- Encloses the tail of a driverless cart and carries its display and service sockets. It lifts off upward.
- Datum: x rearward from the body's middle, y from the centre line, z from the floor.
- Side cheeks, welded on at y ±338, have the profile (471, 245), (617, 245), (742, 167), (742, 100).
- The deck's edge is at x 470; a bulkhead's top at z 243 supports the cover.
- A scanner reaches x 735 and must see out below z 100.
- Display: opening 56 x 220, studs on 44 x 234.
- Isolator and charging socket: 37 mm holes, flanges 46 wide, M4 screws 56 apart, 30 mm deep.
- Pendant socket: 22.3 mm hole. Buzzer: two M4 screws 34 apart.
- Knocks and leaning hands, no payload; dry hall.
- 600 a year.

At 600 a year a press tool isn't worth its cost, so the cover is one laser-cut sheet with straight folds. DC01 at 2 mm folds easily, and its underside then lies at z 243, on the bulkhead.

The strip follows the cheeks: a 146 mm flat top, the slope, and an end face that stops at z 100 to leave the scanner's view open. Inside, 5 mm remains to the scanner. A 12 mm lip, turned down at the deck's seam, stiffens the free edge.

All units go on the slope, where a standing person can see them; they lie about 0.2 m above the floor, so he or she stoops to reach them. The display takes the middle. Isolator, charging socket and pendant socket stand 60 mm apart to one side, which leaves 14 mm between the two large flanges. The buzzer sits on the other side. Isolator and charging socket get pressed-in M4 nuts, so their screws are driven from outside.

The part in build123d (millimetres):

```python
"""Tail cover."""

from math import radians, tan
from build123d import *

HALF_WIDTH = 340
END_EDGE, END_FLAT, END_RUN = 471, 146, 125
END_Z, END_T, END_SLOPE, END_LIP = 245, 2, 32, 12
CREASE = END_EDGE + END_FLAT
END_FACE = CREASE + END_RUN
BROW_Z = END_Z - END_RUN * tan(radians(END_SLOPE))
END_HALF = HALF_WIDTH - END_T
PANEL_HOLE = 22.3
DISPLAY_S = 99
DISPLAY_WINDOW = (56, 220)
DISPLAY_STUDS = (44, 234)
HORN_S, HORN_Y, HORN_PITCH = 119, 283, 34
SERVICE_S, ISOLATOR_Y, CHARGE_Y, PENDANT_Y = 90, -295, -235, -175
SERVICE_HOLE = 37
SERVICE_PITCH = 56
CLEAR = {3: 3.4, 4: 4.5, 5: 5.5, 6: 6.6, 10: 11}
CLINCH_HOLE = {4: 5.4, 5: 6.4}
SLIT_Z = (60, 100)
HANGING = (Align.CENTER, Align.CENTER, Align.MAX)


def outline(corners, plane=Plane.XY):
    """A polygon; a third number at a corner is its radius."""
    with BuildSketch() as sketch:
        Polygon(*[c[:2] for c in corners], align=None)
        for x, y, radius in [c for c in corners if len(c) == 3]:
            fillet(sketch.vertices().sort_by_distance((x, y, 0))[0], radius)
    face = sketch.face()
    return plane * Sketch([face if face.normal_at().Z > 0 else -face])


def folded(skin, t, plane):
    """The section of a folded sheet: one skin runs through the points, the metal lies to its left, and the inside radius is t."""
    ways = [(Vector(b) - Vector(a)).normalized() for a, b in zip(skin, skin[1:])]
    near, far = [], []
    for point, before, after in zip(skin, ways[:1] + ways, ways + ways[-1:]):
        other = Vector(point) + Vector(0, 0, 1).cross(before + after) * (t / (1 + before.dot(after)))
        turn = before.cross(after).Z
        radii = [(), ()] if abs(turn) < 1e-6 else [(2 * t,), (t,)] if turn > 0 else [(t,), (2 * t,)]
        near.append((*point, *radii[0]))
        far.append((other.X, other.Y, *radii[1]))
    return outline(near + far[::-1], plane)


def drill(places, d, depth):
    """Holes into the open part, down the z of each place."""
    with Locations(*places):
        Cylinder(d / 2, depth, align=HANGING, mode=Mode.SUBTRACT)


def about(size, centre=0):
    return (centre - size / 2, centre + size / 2)


def grid(pitch_x, pitch_y, centre=(0, 0)):
    return [(x, y) for x in about(pitch_x, centre[0]) for y in about(pitch_y, centre[1])]


def on_slope(s, y, height=0):
    """A place on the sloping face of an end cover: x runs down the slope, z out of it."""
    return Location((CREASE, y, END_Z), (0, END_SLOPE, 0)) * Pos(s, 0, height)


END_SKIN = [(END_FACE, SLIT_Z[1]), (END_FACE, BROW_Z), (CREASE, END_Z), (END_EDGE, END_Z), (END_EDGE, END_Z - END_LIP)]
HORN_SCREWS = [on_slope(HORN_S, y) for y in about(HORN_PITCH, HORN_Y)]
SERVICE_SCREWS = [(s, y) for y in (ISOLATOR_Y, CHARGE_Y) for s in about(SERVICE_PITCH, SERVICE_S)]


def end_wrapper():
    """Lip, top, slope and end face of the cover, still without openings."""
    with BuildPart() as wrapper:
        extrude(folded(END_SKIN, END_T, Plane.XZ), amount=END_HALF, both=True)
    return wrapper.part


with BuildPart() as cover:
    add(end_wrapper())
    with BuildSketch(Plane(on_slope(DISPLAY_S, 0))):
        RectangleRounded(*DISPLAY_WINDOW, 2)
    extrude(amount=-END_T, mode=Mode.SUBTRACT)
    drill([on_slope(s, y) for s, y in grid(*DISPLAY_STUDS, (DISPLAY_S, 0))] + HORN_SCREWS, CLEAR[4], END_T)
    drill([on_slope(SERVICE_S, y) for y in (ISOLATOR_Y, CHARGE_Y)], SERVICE_HOLE, END_T)
    drill([on_slope(s, y) for s, y in SERVICE_SCREWS], CLINCH_HOLE[4], END_T)
    drill([on_slope(SERVICE_S, PENDANT_Y)], PANEL_HOLE, END_T)

result = cover.part
```
